- Upright side of a lifting robot's welded frame. It takes load from two cross beams to two wheel-arm pivots.
- Datum: x from the wheel axle, z from the floor.
- Stands on a 6 mm base plate, top at z 36. Beams meet its inner face at z 100 to 110, x −138 to −62 and 160 to 210.
- Pivot sockets, 34 mm across, pass through at (164, 70) and (−185, 70).
- A wheel drive, 80 mm square, passes through at (0, 90) and moves 7.4 mm up and down, tilting by 2.3° as it does. Its plug reaches x = 52 when fitted.
- The lift carriage comes down to z 187.
- One side carries a bracket on three M6 screws (x 80, 108, 136; z 96) and two M12 × 1 sensors (x −150, −194; z 160). The other carries a clip on two M5 (x −102, −126; z 162).
- Both carry a stop lug with a 20 × 10 mm tongue at (98, 113).
- Cables are tied to it at four places: (−75, 160), (25, 172), (100, 150) and (180, 126). Each tie needs an 8 mm hole.
- Worst load: 4.8 kN at x −100.
- 1,000 a year.

The rail is a 6 mm S235 plate, laser cut, because it is welded to everything round it and nearly all its features are holes in one plane. Every fitting's holes are in every rail, so one piece serves left and right.

The drive needs the largest opening. At 112 mm wide and up to z 144, it leaves 4 mm beside the plug and, as the drive tilts, about 5 mm above its higher corner at the top of its swing. That cuts the rail down to a strip, so the top edge arches to z 184, 3 mm under the lowered carriage.

With 4.8 kN at x −100, the front pivot carries 4.8 × 85 / 349 = 1.17 kN. At the strip, 204 mm away, that bends it with 239 N m. The strip is 40 × 6 mm, so even working without the base plate it sees about 150 MPa, against a yield of 235.

Two tenons, 30 mm long and 5 deep, place the rail in the base plate for welding and stay within its thickness.

CAD program (CadQuery, mm):

```python
"""Side rail, drawn flat: x is the brief's x, y is the brief's z (height above the floor), and z runs through the plate's thickness."""

import cadquery as cq

BASE_Z = 30
BASE_T = 6
RAIL_T = 6
RAIL_TOP = 172
RAIL_END = 210
RAIL_FRONT_TOP = 130
RAIL_WINDOW = (56, 144)
RAIL_ARCH = [(45, 184), (-45, 184), (-100, RAIL_TOP)]  # carries the rail over its window
TENON_L = 30
TENON_H = 5
TENON_PLAY = 0.2
RAIL_TENON_X = 180
LUG_Z = 108
LUG_TENON = 20
BED_T = 10
CASTER_H = 100
TIE_D = 8
RAIL_TIES = [(-75, 160), (25, 172), (100, 150), (180, 126)]
ROCKER_X = -185
LEVER_X = 164
PIVOT_Z = 70
PIVOT_SOCKET_D = 34
NOSE_BUFFER_X = 98
LIFT_BRACKET_SCREWS = [(80, 96), (108, 96), (136, 96)]
SWITCH_X = (-150, -194)
SWITCH_Z = 160
SWITCH_D = 12
RAIL_CLIP_AT = (-114, 162)
CLIP_PLATE_PITCH = 24
CLEAR = {3: 3.4, 4: 4.5, 5: 5.5, 6: 6.6, 8: 9, 10: 11, 12: 13.5}
BASE_TOP = BASE_Z + BASE_T
SHELF_Z = CASTER_H + BED_T

CLIP_PLATE_SCREWS = [(RAIL_CLIP_AT[0] + s * CLIP_PLATE_PITCH / 2, RAIL_CLIP_AT[1]) for s in (1, -1)]
RAIL_HOLES = [
    ([(LEVER_X, PIVOT_Z), (ROCKER_X, PIVOT_Z)], PIVOT_SOCKET_D + TENON_PLAY),
    (LIFT_BRACKET_SCREWS, CLEAR[6]),
    (RAIL_TIES, TIE_D),
    ([(x, SWITCH_Z) for x in SWITCH_X], SWITCH_D),
    (CLIP_PLATE_SCREWS, 5),
]

# the drive motor passes here
window = (
    cq.Workplane("XY", origin=(0, BASE_TOP, 0))
    .rect(2 * RAIL_WINDOW[0], 2 * (RAIL_WINDOW[1] - BASE_TOP))
    .extrude(RAIL_T)
    .edges("|Z")
    .fillet(16)
)

piece = (
    cq.Workplane("XY")
    .polyline([(RAIL_END, BASE_TOP), (RAIL_END, RAIL_FRONT_TOP), *RAIL_ARCH, (-RAIL_END, RAIL_TOP), (-RAIL_END, BASE_TOP)])
    .close()
    .extrude(RAIL_T)
    .edges("|Z")
    .filter(lambda e: e.Center().y > SHELF_Z)
    .fillet(8)
    .cut(window)
    .pushPoints([(RAIL_TENON_X, BASE_TOP), (-RAIL_TENON_X, BASE_TOP)])
    .rect(TENON_L, 2 * TENON_H)
    .extrude(RAIL_T)
    .pushPoints([(NOSE_BUFFER_X, LUG_Z + BED_T / 2)])
    .rect(LUG_TENON + 2 * TENON_PLAY, BED_T + 2 * TENON_PLAY)
    .cutBlind(RAIL_T)
)

for spots, d in RAIL_HOLES:
    piece = piece.cut(cq.Workplane("XY").pushPoints(spots).circle(d / 2).extrude(RAIL_T))

result = piece
```
